Behind the face of a small hollow toy dinosaur sits this half, which closes the body and lets two 2.2 x 9.5 mm screws with 4.2 mm heads in from the rear. Taking the middle of the foot as datum and y = 0 as the seam, the front half offers screw bosses at heights 10.5 and 32, pegs of 1.8 mm diameter and 2 mm length at x = ±15, height 35, and a ball head of 21.3 mm radius centred at height 32; between the halves lie a rack's 5 x 10 mm neck through the floor, with a 10 mm square head 3.2 mm up, and at the top a cap's post 13 mm wide and 1.7 mm thick with edge flanges reaching 8 mm to each side of the seam. The post passes on 90 N of pull, and a ring of 21 mm bore inside the cap sets 100 N of press on the crown; 200,000 a year, for indoor play.

All screws come from the rear, so this half holds the wells and the face stays clean. It is moulded in ABS, 1.5 mm thick, and matches the front's ball head.

Each well is 4.8 mm wide at its seat, which clears the 4.2 mm head, and widens outward for draft. The seats lie 2 mm behind the seam. The lower boss meets the seam; the upper one starts 0.85 mm behind it, so the screw clamps the post and not the shells. A web ties this boss to the crown, so that a pull on the post doesn't bend it.

The 3 mm floor slips under the neck's head and shares the pull with the front. Holes of 1.9 mm take the pegs. Three spines on the back are part of the moulding and point along the mould's opening direction, so they need no slide.

The model, in CadQuery:

```python
"""Dinosaur back. Origin: the middle of the figure's foot."""

from math import radians, tan
import cadquery as cq

WALL = 1.5
RIB = 1.1
DRAFT = 0.6
SLOPE = tan(radians(DRAFT))
PLAY = 0.2  # running fits, on the diameter
CLEARANCE_D = 2.5
SCREW_GRIP = 2  # from a screw's head to the joint face
PEG_D, PEG_LENGTH = 1.8, 2
PEG_PLAY = 0.1
WELL_WALL = 1.2
PLINTH = 10
NECK = 5
HEAD_R, HEAD_HEIGHT = 21.3, 32
SNOUT, SNOUT_HEIGHT, SNOUT_FULLNESS = (18, 27.5, 11), 21.5, 0.7  # half width, length and half height
FACE_BLEND = 3
FOOT = 3  # the floor under the rack's T-head, which takes a pull on the cap
NAPE = 13
TRUNK = (17, 16.5, 19)
OVERSHOOT = 0.4  # each half's round forms are centred past the seam, which drafts its rim
SPINE, SPINES = (1.4, 7.5, 3.4), [(13.5, 4), (14, 21.5), (17, 39.5)]  # y and height of each
FIGURE_SCREWS = [10.5, HEAD_HEIGHT]
FIGURE_PEG_X, FIGURE_PEG_HEIGHT, FIGURE_WELL_D = 15, 35, 4.8
TONGUE_WIDTH = 13
TONGUE_THICKNESS = 1.7
TONGUE_SLOT, CHEEK_SLOT = 2.4, (1.8, 8.6)  # in the crown
BOSS_STARTS = (0, TONGUE_THICKNESS / 2)  # the head's bosses clamp the tongue between them


def pin(x, height, diameter, start, end, draft=DRAFT):
    """A round boss or core pin along Y. It has the diameter at start and narrows toward end; a negative draft widens it."""
    length = end - start
    end_radius = diameter / 2 - length * tan(radians(draft))
    cone = cq.Solid.makeCone(diameter / 2, end_radius, length, cq.Vector(x, start, height), cq.Vector(0, 1, 0))
    return cq.Workplane(obj=cone)


def lobe(sizes, side, fullness=0.55):
    """Half an ellipsoid that points along Y to that side; a greater fullness makes it blunter. sizes: half width, length, half height."""
    form = (
        cq.Workplane("ZY")
        .bezier([(-1, 0), (-1, side * fullness), (-fullness, side), (0, side)])
        .lineTo(0, 0)
        .close()
        .revolve(360, (0, 0, 0), (0, 1, 0))
    )
    width, length, height = sizes
    stretch = cq.Matrix([[width, 0, 0, 0], [0, length, 0, 0], [0, 0, height, 0]])
    return cq.Workplane(obj=form.val().transformGeometry(stretch))


def figure_form(side, inset=0):
    """Half the figure as one solid, inset from the outside: trunk, head, and snout (side -1, the front) or nape (side 1)."""
    cheeks = (SNOUT[0], SNOUT[1] if side < 0 else NAPE, SNOUT[2])
    y = -side * OVERSHOOT
    head_plane = cq.Plane(origin=(0, y, HEAD_HEIGHT), xDir=(0, 0, 1), normal=(0, -1, 0))
    floor = FOOT * inset / WALL
    reach = 100
    half_space = (
        cq.Workplane("YZ")
        .polyline([(0, floor), (side * reach, floor + reach * SLOPE), (side * reach, reach), (0, reach)])
        .close()
        .extrude(reach / 2, both=True)
    )
    form = (
        lobe(tuple(s - inset for s in TRUNK), side)
        .translate((0, y, 0))
        .union(lobe(tuple(s - inset for s in cheeks), side, SNOUT_FULLNESS).translate((0, y, SNOUT_HEIGHT)))
        .union(cq.Workplane(head_plane).sphere(HEAD_R - inset))
        .intersect(half_space)
    )
    if not inset:
        # the creases between the round forms, without the outlines of the seam and the foot
        form = (
            form.edges()
            .filter(lambda e: e.BoundingBox().xlen > 1 and abs(e.Center().y) > 0.5 and e.BoundingBox().zmin > 1)
            .fillet(FACE_BLEND)
        )
    return form


def figure_slots():
    """The ways in for the rack's neck and the cap's post."""
    crown = HEAD_HEIGHT + HEAD_R
    cheek_slots = (
        cq.Workplane("XZ")
        .pushPoints([(side * TONGUE_WIDTH / 2, crown) for side in (-1, 1)])
        .rect(CHEEK_SLOT[0], 8 * WALL)
        .extrude(CHEEK_SLOT[1], both=True, taper=DRAFT)
    )
    return (
        cq.Workplane("XY")
        .box(NECK + PLAY, PLINTH + PLAY, 3 * FOOT)
        .union(cq.Workplane("XY", origin=(0, 0, crown)).box(TONGUE_WIDTH, TONGUE_SLOT, 8 * WALL))
        .union(cheek_slots)
    )


def figure_half(side):
    return figure_form(side).cut(figure_form(side, WALL)).cut(figure_slots())


def crown_rib(side):
    """The web that ties the head screw's boss to the crown, so that a pull on the cap doesn't bend the boss"""
    near, far = side * TONGUE_THICKNESS, side * (TONGUE_THICKNESS + HEAD_R)
    near_x = (RIB - 0.1) / 2
    far_x = near_x + HEAD_R * SLOPE
    return (
        cq.Workplane("XY", origin=(0, 0, HEAD_HEIGHT))
        .polyline([(-near_x, near), (near_x, near), (far_x, far), (-far_x, far)])
        .close()
        .extrude(HEAD_R)
    )


fittings = crown_rib(1)
for height, start in zip(FIGURE_SCREWS, BOSS_STARTS):
    fittings = fittings.union(pin(0, height, FIGURE_WELL_D + 2 * WELL_WALL, start, HEAD_R, -DRAFT))
for x in (-FIGURE_PEG_X, FIGURE_PEG_X):
    fittings = fittings.union(pin(x, FIGURE_PEG_HEIGHT, PEG_D + 2 * RIB, 0, HEAD_R, -DRAFT))
fittings = fittings.intersect(figure_form(1, WALL / 2))

back = figure_half(1).union(fittings)
for y, height in SPINES:
    back = back.union(lobe(SPINE, 1).translate((0, y, height)).cut(figure_form(1, WALL / 2)))

for height in FIGURE_SCREWS:
    back = back.cut(pin(0, height, FIGURE_WELL_D, SCREW_GRIP, HEAD_R + 1, -DRAFT))
    back = back.cut(cq.Workplane("XZ", origin=(0, 0, height)).circle(CLEARANCE_D / 2).extrude(-SCREW_GRIP))
for x in (-FIGURE_PEG_X, FIGURE_PEG_X):
    back = back.cut(pin(x, FIGURE_PEG_HEIGHT, PEG_D + PEG_PLAY, 0, 4 * PEG_LENGTH))
    back = back.cut(pin(x, FIGURE_PEG_HEIGHT, PEG_D + PEG_PLAY + 2 * PLAY, 0, PLAY + 0.05, 45))

result = back
```
